- The cold part of the post between two doorways of a refrigerated cabinet; it also carries one corner of each shelf.
- Datum: y from the table's front, z from the floor. All in mm.
- In front of it runs a warm steel strip, 64 wide, with its rear face at y 58.2. Metal must not bridge from one to the other.
- Two plastic strips stand behind the warm strip's edges. Their tongues reach back to y 92 and support the post's side walls from inside.
- Cabinet floor at z 233, roof at z 811; both are 0.8 stainless sheet.
- Shelf studs with 6 mm spigots enter both sides at y 104, z 440. Each carries up to 220 N, 12 out from the wall.
- Foam is injected inside.
- Food area, washed wet.
- 1,500 a year.

A channel that opens toward the front suits every neighbour: foam fills it, the plastic tongues slip inside its walls, and the cabinet side is smooth. Its walls stop at y 80, 22 mm short of the warm strip, with plastic and foam between.

I make it 64 mm wide, like the strip in front, and let it reach back to y 122. That leaves 18 mm of wall behind each stud's centre before the corner.

Each stud brings 220 × 12 = 2,640 Nmm into a thin wall. So the sheet is 1.2 mm here, although the cabinet's floor and roof are 0.8 mm, and the foam backs it. The studs sit in 6.2 mm holes.

It is 304 for washing, laser cut with two folds, and its ends weld to floor and roof.

The part in CadQuery (millimetres):

```python
"""Mullion."""

import cadquery as cq

T = 1.2
FACE = 57
SILL = 233
HEAD = 811
LINER_FRONT = 80
MULLION_X = 490
MULLION_W = 64
MULLION_D = 64
SHELF_Z = 450
ROD_D = 10
STUD_D = 10

STUD_Z = SHELF_Z - (ROD_D + STUD_D) / 2

back = FACE + T + MULLION_D


def block(width, depth, r):
    """A full-height block from the liner's front, with its two back corners rounded."""
    return (
        cq.Workplane("XY", origin=(MULLION_X, LINER_FRONT, SILL))
        .box(width, depth, HEAD - SILL, centered=(True, False, False))
        .edges("|Z and >Y")
        .fillet(r)
    )


# Channel open to the front, with an inside bend radius of T
channel = block(MULLION_W, back - LINER_FRONT, 2 * T).cut(
    block(MULLION_W - 2 * T, back - T - LINER_FRONT, T)
)

# Stud holes through both side walls
studs = (
    cq.Workplane("YZ", origin=(MULLION_X, FACE + 47, STUD_Z))
    .circle(3.1)
    .extrude(MULLION_W, both=True)
)

result = channel.cut(studs)
```
